Piston for a 10 mm bore air cylinder, 8 bar behind it. Datum: its front stop face; distances run rearward.

- Rod: 3.96 mm shank with its shoulder at 0.2 mm, then M3, 4.5 mm long. No air may leak along it.
- Return spring, 5.9 mm inside, stands on the stop face and needs centring.
- Front stop: an elastic ring, 8.2 to 9.9 mm across, peak 365 N.
- Lip seal 7 × 10 × 2.1 mm, in a space from 1 to 3.5 mm.
- Guide ring: 6 mm hole, from 3.5 to 5 mm, tight on the piston.
- Magnet 8 × 6 × 2 mm, from 5 to 7 mm.
- Rear cushion from 7 to 9 mm: a 4 mm hole through a lip 1 mm thick, then a 5.2 mm recess. It must hold magnet and guide in place.

The rear stop's floor is at 9 mm, and the cushion gives 0.4 mm. 20,000 a year.

All rings go on over the tail, so each seat is smaller than the one before and the seal is never stretched over a flange. The piston is turned from 6061-T6, with the rod's socket and the ring seats in one chucking so that they run true.

The flange is 9.5 mm across and 1 mm thick. At 365 N it bends over a 0.9 mm arm at the 7 mm seat, about 90 MPa. A 5.5 mm nose, 1 mm long, centres the spring.

The seats are 7 mm for the seal, 6.02 mm to grip the guide and 5.8 mm to clear the magnet. Then comes a 4 mm neck with a 4.8 mm head. The neck leaves 0.9 mm for the cushion's 1 mm lip, so the lip presses magnet and guide home. The head ends at 8.4 mm; with the cushion squashed by 0.4 mm it still clears the floor by 0.2.

The M3 hole is blind, with 0.6 mm of metal between the drilling and the neck, so it cannot leak.

CAD program (CadQuery, mm):

```python
"""Piston. The stop face at z = 0, the tail up; seal, guide, magnet and cushion go on over the tail, so no lip is stretched over a flange."""

import cadquery as cq

STROKE = 5
BORE_AT = 8  # where the cylinder's bore begins; a name that ends in _AT is a depth behind the cylinder body's front face, with the rod in
CHAMFER = 0.3  # lead-in of the piston's head
BREAK = 0.15  # broken edges
PRESS = 0.02  # on the diameter of an acetal piece's press fit
CUSHION_L = 2
SEAL_ID = 7
SEAL_GROOVE_W = 2.5
GUIDE_ID = 6
GUIDE_L = 1.5
MAGNET_ID = 6
MAGNET_T = 2
MAGNET_PLAY = 0.2
BUMPER_LIP_T = 1
BUMPER_SQUEEZE = 0.1
PISTON_D, PISTON_FLANGE_T, NOSE_D, NOSE_L = 9.5, 1, 5.5, 1  # the nose centres the spring
SOCKET_DEPTH, SOCKET_TAPPED, SOCKET_DRILLED = 1.2, 6.5, 7.3  # from the nose; the H7 socket centres it on the rod's shank
NECK_D, HEAD_D, HEAD_T = 4, 4.8, 0.5
GUIDE_SEAT_D, HUB_D = GUIDE_ID + PRESS, MAGNET_ID - MAGNET_PLAY
PISTON_AT = BORE_AT + CUSHION_L + STROKE
SEAL_AT = PISTON_AT + PISTON_FLANGE_T
GUIDE_AT = SEAL_AT + SEAL_GROOVE_W
MAGNET_AT = GUIDE_AT + GUIDE_L
BUMPER_AT = MAGNET_AT + MAGNET_T
HUB_AT, NECK_AT = MAGNET_AT - BREAK, BUMPER_AT - BUMPER_SQUEEZE  # both steps stand back, so that the magnet is what is clamped
HEAD_AT = NECK_AT + BUMPER_LIP_T
ROD_D = 4
STUD_D = 3
STUD_PITCH = 0.5
STUD_CORE = STUD_D - STUD_PITCH

# flange and tail
piston = (
    cq.Workplane("XY")
    .circle(PISTON_D / 2).extrude(SEAL_AT - PISTON_AT)
    .faces(">Z").workplane().circle(SEAL_ID / 2).extrude(GUIDE_AT - SEAL_AT)
    .faces(">Z").edges().chamfer(BREAK)
    .faces(">Z").workplane().circle(GUIDE_SEAT_D / 2).extrude(HUB_AT - GUIDE_AT)
    .faces(">Z").workplane().circle(HUB_D / 2).extrude(NECK_AT - HUB_AT)
    .faces(">Z").workplane().circle(NECK_D / 2).extrude(HEAD_AT - NECK_AT)
    .faces(">Z").workplane().circle(HEAD_D / 2).extrude(HEAD_T)
    .faces(">Z").edges().chamfer(CHAMFER)
)

# nose and socket
piston = (
    piston
    .faces("<Z").workplane().circle(NOSE_D / 2).extrude(NOSE_L)
    .faces("<Z").workplane().hole(ROD_D, SOCKET_DEPTH)
    .faces("<Z").workplane().hole(STUD_D, SOCKET_TAPPED)
    .faces("<Z").workplane().hole(STUD_CORE, SOCKET_DRILLED)
    .faces("<Z").edges().chamfer(BREAK)
)

result = piston
```
